A chiller's steel hood is slid on after the filling funnel is in place, and this part then closes the gap between them from above, so that spilt liquid runs into the funnel and not onto the electrics. With heights taken from the hood's top, the hood is 1 mm thick and has an opening of 136 x 106 mm with 26 mm corners; the funnel's mouth has the same size, lies 5 mm lower on the same axis, and its walls slope inward at 20° from the vertical below a rounded lip. A lid of 166 x 136 mm rests on the part with about 2 N and reaches into it with a 130 x 100 mm plug; water, glycol at −20 to 70 °C and 70% ethanol touch it, and 2,000 are made a year.

Hood and funnel are placed separately, so the link between them must be soft. It is one ring of EPDM, which bears water, glycol and ethanol, with 2 mm walls.

A flange 1 mm thick lies 8 mm wide on the hood. Under the sheet a bead stands out 0.6 mm and holds the ring once it is pressed in; its lower side tapers to lead it through. The bead is small enough to strip out of a compression mould without moving parts.

The skirt reaches 7 mm into the funnel and slopes at 16°, against the funnel's 20°. Its lower edge is therefore 7 x (tan 20° − tan 16°) = 0.5 mm too large on each side and presses on the wall, below the rounded lip. At equal slopes there would be no such pressure.

The throat of 132 x 102 mm leaves the lid's plug 1 mm all round, and the lid overhangs the flange by 7 mm, so drips fall outside it.

The part in build123d (millimetres):

```python
"""Funnel seal. Snaps into the fill opening once the hood is on. Its skirt presses on the funnel's wall, and the lid lies on its flange."""

from build123d import *

TOP = 545
SKIN = 1
FILL_W = 136
FILL_D = 106
FILL_R = 26
FUNNEL_Z = TOP - 5
FUNNEL_SLOPE = 20
SEAL_FLANGE, SEAL_WALL, SEAL_SKIRT = 1, 2, 7  # of the funnel's seal
CUT = Mode.SUBTRACT


def level(z):
    return Plane.XY.offset(z)


def seal_form(inset):
    """The outside of the funnel's seal, or its throat if inset by the wall; the hood's top lies on z = 0."""
    with BuildPart() as form:
        for z, amount, taper in ((SEAL_FLANGE, FUNNEL_Z - TOP - SEAL_FLANGE, 0), (FUNNEL_Z - TOP, -SEAL_SKIRT, FUNNEL_SLOPE - 4)):
            with BuildSketch(level(z)):
                RectangleRounded(FILL_W - 2 * inset, FILL_D - 2 * inset, FILL_R - inset)
            extrude(amount=amount, taper=taper)
    return form.part


with BuildPart() as seal:
    add(seal_form(0))
    for z, grow, amount, taper in ((0, 8, SEAL_FLANGE, 0), (-SKIN - 0.1, 0.6, -2.5, 15)):
        with BuildSketch(level(z)):
            RectangleRounded(FILL_W + 2 * grow, FILL_D + 2 * grow, FILL_R + grow)
        extrude(amount=amount, taper=taper)
    add(seal_form(SEAL_WALL), mode=CUT)

result = seal.part
```
